Sample containers ride into a robot on a belt at 0.1 m/s, and rows of small rollers along both sides keep them straight.

- Each roller turns on a fixed steel shoulder screw: 5 mm diameter, 8.3 mm between the bar it stands on and the screw's 9 mm head.
- The bar is 14 mm wide with the screw on its centre line. Containers must touch the roller and never the bar.
- A cover next to the first roller leaves a round space of 22 mm diameter about the screw.
- Side force from a skewed 15 kg container: up to 75 N on one roller.
- Condensate drips on it, disinfectant is wiped over it, and nobody will oil it.
- It must not mark painted containers.
- 640 a year.

Running wet and without oil on a steel pin points to acetal. It slides well dry, takes up little water and is softer than the containers' paint.

The outside diameter has to lie between the 14 mm bar and the 22 mm space. At 20 mm the roller stands 3 mm proud of the bar and clears the cover by 1 mm.

The bore is 5.1 mm on a 5 mm shoulder. The length is 8 mm under 8.3, so the roller can't be pinched when the screw is tight. With 75 N on the 7.4 mm of bore between its chamfers, the pressure is about 2 MPa, low for a plain acetal bearing at some 95 rpm.

At 640 a year a mould wouldn't pay. The rollers are turned and drilled from white bar and parted off, and the parted end is faced in a second chucking. Every edge gets a 0.3 mm chamfer.

The part in FreeCAD (millimetres):

```python
"""Guide roller."""

import FreeCAD as App
import Part
from FreeCAD import Vector

GUIDE_ROLLER_D = 20
GUIDE_ROLLER_H = 8
bore_d, outer, length = 5.1, GUIDE_ROLLER_D, GUIDE_ROLLER_H  # bore, outside, length
edge = 0.3

sleeve = Part.makeCylinder(outer / 2, length).cut(Part.makeCylinder(bore_d / 2, length))
rims = [e for e in sleeve.Edges if isinstance(e.Curve, Part.Circle)]

result = sleeve.makeChamfer(edge, rims)
Part.show(result)
```
